- One of two identical upright walls in a robot's pedestal, 600 a year. Their middles stand 80 mm either side of the swing axis.
- Lengths are from that axis, heights from the floor.
- Below: a foot plate with its top at 16 mm, reaching 122 mm each way. Its 12 mm holes for anchor bolts lie in line with the wall, 109 mm ahead and behind, and the bolts' heads need room.
- Above: a top plate with its underside at 236 mm, reaching 110 mm each way. Pads under its corners hang 4 mm lower, from 74 mm outwards to front and rear.
- A front post lies against the inner face, 66 to 86 mm ahead.
- A connector box stands between the walls, from 28 mm ahead to 127 mm behind, 31 to 125 mm high. Its cover screws must be reachable: on one side 10 mm ahead and 110 mm behind, at height 43; on the other 45 and 110 mm behind, at height 113.
- Load on the pair: 1.6 kN m of tilt from any side, 1.0 kN m of twist.

The wall is a flat 20 mm plate of S235, laser-cut and welded in, so its outline costs only cutting time. One outline serves both sides, and the cover screws shape it. The lower window opens over the screw 10 mm ahead of the axis. The rear edge slants in to about 21 mm behind the axis at height 113, which frees the screw at 45 mm.

The wall is 191 mm long at the foot and narrows to an 82 mm waist at height 158. A step of 4 mm at the top front corner fits under the top plate's pad.

The upper window leaves legs of 26 and 25 mm. Sideways tilt puts 1600 / 0.16 = 10 kN into each wall; over 51 x 20 mm that is 10 MPa. Tilt to front or rear asks more: it bends each wall in its plane by 800 N m, and at the waist, with 20 x 82² / 6 = 22 400 mm³, that is 36 MPa. The twist pushes each wall lengthwise with 1000 / 0.16 = 6.3 kN at its top, 78 mm above the waist, which adds 490 N m and 22 MPa. Together they make 58 MPa, where S235 of this thickness yields at 225. Strength is ample, and the thickness serves stiffness.

The model, in OpenSCAD:

```openscad
// Side wall. Flat: x runs rearwards from the swing axis, y is the height above the floor.

$fn = 192;

FOOT_T = 16;
TOP_X = 220;
TOP_T = 14;
TOP_Z = 250;
TOP_PAD_X = 36;
TOP_PAD_T = 4;
WALL_T = 20;
WALL_FRONT = -86;
WALL_REAR = 95;
WALL_TOE = 10;
WALL_TOP = TOP_Z - TOP_T;

eps = 0.01;

function polar(r, angle) = r * [cos(angle), sin(angle)];
function xy(p) = [p[0], p[1]];
function unit(v) = v / norm(v);

// Direction of the straight run from circle a to circle b.
function heading(a, b) =
    atan2(b[1] - a[1], b[0] - a[0]) - asin((b[2] - a[2]) / norm(xy(b) - xy(a)));

// Centre and radius of the arc that rounds corner p between its neighbours a and b.
function corner(a, p, b) =
    let (u = unit(xy(a) - xy(p)), v = unit(xy(b) - xy(p)),
         c = xy(p) + unit(u + v) * p[2] / sin(acos(u * v) / 2))
    [c[0], c[1], p[2]];

// A convex polygon, anticlockwise; the third number is the radius of that corner.
module rounded(points) {
    n = len(points);
    belt([for (i = [0 : n - 1])
        corner(points[(i + n - 1) % n], points[i], points[(i + 1) % n])]);
}

// The outline of a belt laid anticlockwise round circles [x, y, r]; r = 0 is a corner, a negative r a hollow.
module belt(circles) {
    n = len(circles);
    polygon([
        for (i = [0 : n - 1])
            let (c = circles[i],
                 start = heading(circles[(i + n - 1) % n], c),
                 end = heading(c, circles[(i + 1) % n]),
                 turn = (end - start + 540) % 360 - 180,
                 steps = c[2] == 0 ? 0 : max(1, ceil(abs(turn) / 360 * $fn)))
            for (k = [0 : steps])
                xy(c) + polar(c[2], start - 90 + turn * k / max(1, steps))
    ]);
}

notch = TOP_PAD_X - TOP_X / 2 + 0.5;
under_pad = WALL_TOP - TOP_PAD_T;

module wall() {
    difference() {
        linear_extrude(WALL_T)
            belt([
                [WALL_FRONT - WALL_TOE, FOOT_T, 0],
                [WALL_REAR, FOOT_T, 0],
                [WALL_REAR - 18, 34, 18],
                [46, 158, -50],
                [43, 223, 14],
                [57, WALL_TOP, 0],
                [notch, WALL_TOP, 0],
                [notch, under_pad, 0],
                [WALL_FRONT, under_pad, 0],
                [WALL_FRONT - WALL_TOE, FOOT_T + WALL_TOE + 3, -WALL_TOE],
                [WALL_FRONT - WALL_TOE, FOOT_T + 2, 0]
            ]);
        translate([0, 0, -eps])
            linear_extrude(WALL_T + 2 * eps) {
                rounded([[-60, 176, 8], [-35, 176, 10], [3, 226, 8], [-60, 226, 8]]);
                rounded([[-59, 30, 15], [47, 30, 16], [-39, 114, 8], [-59, 114, 7]]);
            }
    }
}

wall();
```
